When a robot's leg turns about its vertical axis, something solid must end the travel before the cables do. The stop hangs from a fixed plate, between two pins that turn with the leg.

Dimensions are from the vertical axis (x rearward, y sideways) and down from the fixed plate's underside.

- Pins: 5 mm, hardened, at (-25, ±40) with the leg straight. They reach from the yoke's top, 29 mm down, up to 7 mm below the plate.
- Contact is wanted at 50° each way; the working range ends at 45°.
- Two 4.5 mm holes in the plate, at (-46, ±14), are reached from above.
- The drive can push with 19 N m.
- Two are needed each year.

At 50° a pin's centre is 6.6 mm from the centre line, and its flank 4 mm. A tongue 8 mm wide therefore stops it at the right angle on both sides.

The piece is a flat T, cut by laser from 10 mm 6061 and anodised. It stands on edge, so the cut profile gives both stop faces and only two M4 threads are left to make, in the top of the 44 mm head.

The tongue ends 25 mm below the plate, 4 mm clear of the yoke, and overlaps the pins by 18 mm. The drive pushes with 19 / 0.047 = 0.4 kN. Even at the tongue's tip, 19 mm below the head, that bends the 10 × 8 mm root to only 72 MPa. A leg swung in at speed will hit harder, and that needs a test.

The model, in build123d:

```python
"""Yaw stop. A tongue that hangs from the fixed yaw plate between the yoke's two pins.
The origin lies on the plate's underside, 46 in front of the vertical axis; x is sideways, y up and z rearward."""

from build123d import *

YAW_STOP_T, YAW_STOP_SCREWS = 10, [(-46, -14), (-46, 14)]      # the pins meet the stop at 50 each way
CUT = Mode.SUBTRACT


def polygon(points, radius=0):
    with BuildSketch() as sketch:
        with BuildLine():
            Polyline(*points, close=True)
        make_face()
        if radius:
            fillet(sketch.vertices(), radius)
    return sketch.sketch


def prism(sketch, z0, z1, mode=Mode.ADD, plane=Plane.XY):
    extrude(plane.offset(min(z0, z1)) * sketch, amount=abs(z1 - z0), dir=plane.z_dir, mode=mode)


def rounds(spots, d, z0, z1, mode=Mode.ADD, plane=Plane.XY):
    with Locations(*[plane.location * Pos(x, y, (z0 + z1) / 2) for x, y in spots]):
        Cylinder(d / 2, abs(z1 - z0), mode=mode)


def holes(spots, d, z0, z1, plane=Plane.XY):
    rounds(spots, d, z0, z1, CUT, plane)


half = [(22, 0), (22, -6), (4, -6), (4, -25)]
with BuildPart() as stop:
    prism(polygon([(-x, y) for x, y in half] + half[::-1], 1), -YAW_STOP_T / 2, YAW_STOP_T / 2)
    holes([(y, 0) for _, y in YAW_STOP_SCREWS], 4, 0, 6, Plane.XZ)

result = stop.part
```
